- Job: link a motor-driven crank to the tail of a robot's forearm, 1,250 mm between axes.
- Crank end: a sealed roller bearing, 40 × 68 × 38 mm, on the rod's middle plane. The crank's face is 26 mm to the far side; a cap with four M4 screws on an 81 mm circle closes the near side.
- Forearm end: the tail's hub is 120 mm wide and 57 mm in radius, centred on the same plane. It is held from both sides by a pin in two sleeves of 50 mm diameter, through legs whose outer faces stand 224 mm apart. The far sleeve's flange seats on its leg and takes four M4 on a 63 mm circle; the near sleeve floats, with its collar 1 mm off its leg.
- The forearm folds to within 18° of the rod, against its buffers.
- Load: 19 kN steady pull; 75 kN either way at the motor's peak.
- Outdoors, 4,800 cycles a day.
- Yearly number: 150.

The rod must not buckle under 75 kN, and it must straddle the forearm. I cast it in A356, heat-treated to T6, lying on edge: the fork's gap then opens along the mould's draw and needs no core.

The shank is 60 × 44 mm at its slimmest, about 2,500 mm². It sees 30 MPa, and over 1,250 mm it would buckle near 160 kN. From there the body widens smoothly into the fork.

The gap is 130 mm, 5 mm clear of the hub on each side. Its root lies 175 mm from the pin, so the tail can fold in between the legs. The legs are 47 mm thick at the pin, with 50 mm bores honed in line, because both sleeves share one pin. At the other end the eye is 44 mm wide, and its bearing sits against a 3 mm lip. The 16 mm walls beside it see about 52 MPa. Eye and bores are cut from solid.

CAD program (CadQuery, mm):

```python
"""Drive rod."""

import math
import cadquery as cq

LOWER_ARM = 1250
DRAFT = 1.5
LEAD_IN = 1  # a bore's chamfer
EDGE_BREAK = 1  # where a milled face meets the cast skin
EYE_R = 50
EYE_W = 44
EYE_LIP = 3
EYE_BEARING = (40, 68, 38)  # SL04 5008, sealed
FORK_SEAL = (50, 68, 8)
PRESS = 0.03
FORK_FLANGE_PCD = 63
NOSE_GAP = 65
NOSE_LEG = 112
CAP_PCD = 81
DRIVE_ROD_ROWS = [(0, -38, 38, 19, 5), (250, -30, 30, 22, 5), (780, -30, 30, 25, 5), (920, -30, 30, 46, 5), (1060, -32, 32, 90, 5), (1160, -40, 40, 105, 6), (1245, -50, 50, 108, 7), (1300, -50, 50, 108, 7)]
DRIVE_FORK_ROOT, DRIVE_FORK_R = 1075, 39
PITCH = {3: 0.5, 4: 0.7, 5: 0.8, 6: 1, 8: 1.25, 10: 1.5, 12: 1.75, 16: 2, 20: 2.5}
TAP_DRILL = {3: 2.5, 4: 3.3, 5: 4.2, 6: 5, 8: 6.8, 10: 8.5, 12: 10.2, 16: 14, 20: 17.5}


def section(x, y0, y1, half, n):
    """The outline across X at x: n = 2 is an ellipse, 6 nearly square. Both halves lean in from y = 0 by the draft."""
    slope, edges = math.tan(math.radians(DRAFT)), []
    for high in (y1, y0):
        lean = min(slope * abs(high), 0.6 * half)
        fine = []
        for k in range(401):
            t = k * math.pi / 400
            rise = abs(math.sin(t)) ** (2 / n) if 0 < k < 400 else 0
            across = math.copysign(abs(math.cos(t)) ** (2 / n), math.cos(t))
            fine.append(cq.Vector(x, high * rise, -(half - lean * rise) * across))
        run = [0]
        for a, b in zip(fine, fine[1:]):
            run.append(run[-1] + (b - a).Length)
        points, i = [fine[0]], 0
        for k in range(1, 12):
            s = run[-1] * k / 12
            while run[i + 1] <= s:
                i += 1
            points.append(fine[i] + (fine[i + 1] - fine[i]) * ((s - run[i]) / (run[i + 1] - run[i])))
        points.append(fine[-1])
        ways = [cq.Vector(0, way * high, lean).normalized() * (run[-1] / 12) for way in (1, -1)]
        edges.append(cq.Edge.makeSpline(points, tangents=ways, parameters=list(range(13)), scale=False))
    return cq.Wire.assembleEdges(edges)


def rounded(row, depth):
    """Rows that close an end over depth, as a barrel about Z."""
    x, y0, y1, half, n = row
    return [(x + depth * (1 - math.sqrt(1 - f * f)), y0 * f, y1 * f, half, n) for f in (0.12, 0.2, 0.3, 0.4, 0.5, 0.6, 0.7, 0.8, 0.87, 0.93, 0.97, 0.99, 1)]


def even(rows, count):
    """Rows at even steps, on curves that pass through the given ones and never overshoot them."""
    steps = [math.hypot(b[0] - a[0], max(abs(v - u) for u, v in zip(a[1:4], b[1:4]))) for a, b in zip(rows, rows[1:])]
    rates = [[(v - u) / h for u, v in zip(a, b)] for a, b, h in zip(rows, rows[1:], steps)]
    slopes = [rates[0], *([2 * p * q / (p + q) if p * q > 0 else 0 for p, q in zip(a, b)] for a, b in zip(rates, rates[1:])), rates[-1]]
    out = []
    for i in range(count):
        s, k = i * sum(steps) / (count - 1), 0
        while k < len(steps) - 1 and s > steps[k]:
            s, k = s - steps[k], k + 1
        t, h = s / steps[k], steps[k]
        out.append([(1 + 2 * t) * (1 - t) ** 2 * a + t * (1 - t) ** 2 * h * p + t * t * (3 - 2 * t) * b + t * t * (t - 1) * h * q for a, b, p, q in zip(rows[k], rows[k + 1], slopes[k], slopes[k + 1])])
    return out


def flowing(rows, end, count):
    """A link's smooth body through its rows, drafted from the XZ plane. end: the radius of its round end."""
    rows = rows[:-1] + rounded(rows[-1], -end)[::-1]
    return cq.Workplane(obj=cq.Solid.makeLoft([section(*row) for row in even(rows, count)]))


def turned(profile):
    """A solid of revolution about Z from corners (r, z)."""
    return cq.Workplane("XZ").polyline(profile).close().revolve(360, (0, 0, 0), (0, 1, 0))


def boss(r, width):
    """A round boss with its faced rims broken."""
    return cq.Workplane("XY").circle(r).extrude(width / 2, both=True).edges("%CIRCLE").chamfer(EDGE_BREAK)


def seat(d, depth):
    """The cutter of a bore with a lead-in, down from z = 0."""
    r = d / 2
    return turned([(0, 1), (r + LEAD_IN, 1), (r + LEAD_IN, 0), (r, -LEAD_IN), (r, -depth), (0, -depth)])


def taps(face, pcd, d, depth):
    """The cutters of four tapped holes on a pitch circle, down from a face."""
    r, core, end = d / 2, TAP_DRILL[d] / 2, depth + 3 * PITCH[d]
    tool = turned([(0, 0.5), (r, 0.5), (r, -depth), (core, -depth), (core, -end), (0, -end - 0.6 * core)]).val()
    return cq.Workplane(face).polarArray(pcd / 2, 45, 360, 4).eachpoint(lambda loc: tool.moved(loc), True)


EYE_FACE = cq.Plane((0, 0, EYE_W / 2), (1, 0, 0), (0, 0, 1))
FORK_FACE = cq.Plane((LOWER_ARM, 0, -NOSE_LEG), (-1, 0, 0), (0, 0, -1))

fork_gap = (
    cq.Workplane("XZ", origin=(DRIVE_FORK_ROOT + 200, 0, 0))
    .placeSketch(cq.Sketch().rect(400, 2 * NOSE_GAP).vertices().fillet(58))
    .extrude(70, taper=-1)
    .mirror("XZ", union=True)
)

rod = (
    flowing(DRIVE_ROD_ROWS, 50, 40)
    .union(boss(EYE_R, EYE_W))
    .union(boss(DRIVE_FORK_R, 2 * NOSE_LEG).translate((LOWER_ARM, 0, 0)))
    .cut(fork_gap)
)

# An eye's bearing goes in from its face, against a lip.
eye_seat = seat(EYE_BEARING[1] - PRESS, EYE_W - EYE_LIP).translate((0, 0, EYE_W / 2))
eye_core = cq.Workplane("XY").circle((EYE_BEARING[1] - 10) / 2).extrude(EYE_W / 2, both=True)
fork_seat = seat(FORK_SEAL[0], NOSE_LEG - NOSE_GAP + 2).translate((LOWER_ARM, 0, NOSE_LEG))

rod = (
    rod.cut(eye_seat)
    .cut(fork_seat)
    .cut(fork_seat.mirror("XY"))
    .cut(eye_core)
    .cut(taps(EYE_FACE, CAP_PCD, 4, 10))
    .cut(taps(FORK_FACE, FORK_FLANGE_PCD, 4, 12))
)

result = rod
```
